A robot's arm stands on a deck that lifts off the hull without tools. Latches hold its rear edge; two of these parts hold the front edge down, with up to 300 N on each when the arm reaches backward.

Heights are below the deck's underside, distances from the rear face of the hull's cross beam. The beam is 3 mm thick and has a slot 8.4 mm wide, from 9.8 to 18.2 mm down. Above the beam lies a strip, 1 to 3 mm down, whose edge stands 2 mm behind the beam's face. The deck has M4 threads 10 and 28 mm behind that face.

To come off, the deck slides back 8 mm and then rises, tilted by 1°. Crews do this in the dark, with gloves. 240 a year.

The part has to enter a slot from behind and then clear the strip on the way up. I cut it as an L from 8 mm 7075 plate, so the plate's thickness is the width that fits the slot, and afterwards only two holes are drilled and the two chamfers named below milled. It is anodised against scratches and rain.

The toe is 8 mm high and ends 5 mm ahead of the beam's rear face, 2 mm past the far side. After the 8 mm slide its tip is 3 mm behind that face, so it passes the strip's edge by 1 mm. Its nose is chamfered above and below to find the slot's height. Sideways a square tip would have only 0.2 mm of play on each side, and gloved hands in the dark would struggle to get it in. So the tip's two upright edges have 2 mm chamfers, milled after the cut: the tip is 4 mm wide and enters up to 2.2 mm off centre, and the toe keeps its full width inside the beam.

The body is 18 mm deep and 31 mm long, and two M4 screws go up through it into the deck. The load acts 4.5 mm out from the body: 300 x 4.5 / (8 x 8² / 6) = 16 MPa, so the toe is sized by the slot, not by strength.

The model, in FreeCAD:

```python
"""Deck hook. Two hold the deck's front edge down, and the latches its rear.

X is forward and Y up; the deck's underside is at Y = 203, and the rear face of the cross beam at X = 140.
"""

import FreeCAD as App
import Part
from FreeCAD import Vector

CLEARANCE = {2.5: 2.9, 3: 3.4, 4: 4.5, 5: 5.5, 6: 6.6, 8: 9}
GASKET_GAP = 1
RIM_Z = 202
DECK_T = 5
DECK_Z = RIM_Z + GASKET_GAP + DECK_T
STRIP_Y = 138
BEAM_T = 3
HOOK_T = 8
HOOK_Z = (185, 193)
HOOK_SCREWS = (112, 130)
BEAM_Y = STRIP_Y + 2


def prism(corners, way):
    """A closed polygon, extruded along a vector."""
    points = [Vector(*c) for c in corners]
    return Part.Face(Part.makePolygon(points + points[:1])).extrude(way)


(low, high), rear, tip = HOOK_Z, HOOK_SCREWS[0] - 6, BEAM_Y + BEAM_T + 2
hook = prism(
    [
        (rear, low, 0),
        (tip - 1.5, low, 0),
        (tip, low + 1, 0),
        (tip, high - 1, 0),
        (tip - 1.5, high, 0),
        (STRIP_Y - 1, high, 0),
        (STRIP_Y - 1, DECK_Z - DECK_T, 0),
        (rear, DECK_Z - DECK_T, 0),
    ],
    Vector(0, 0, HOOK_T),
)
inner_corner = Vector(STRIP_Y - 1, high, HOOK_T / 2)
hook = hook.makeFillet(1, [e for e in hook.Edges if e.CenterOfMass.distanceToPoint(inner_corner) < 0.01])

# chamfers on the tip's upright edges, to find the slot sideways
through = Vector(0, DECK_Z, 0)
hook = hook.cut(prism([(tip - 2, 0, 0), (tip, 0, 0), (tip, 0, 2)], through))
hook = hook.cut(prism([(tip - 2, 0, HOOK_T), (tip, 0, HOOK_T - 2), (tip, 0, HOOK_T)], through))

for x in HOOK_SCREWS:
    hook = hook.cut(Part.makeCylinder(CLEARANCE[4] / 2, DECK_Z - low, Vector(x, low, HOOK_T / 2), Vector(0, 1, 0)))

result = hook.removeSplitter()
Part.show(result)
```
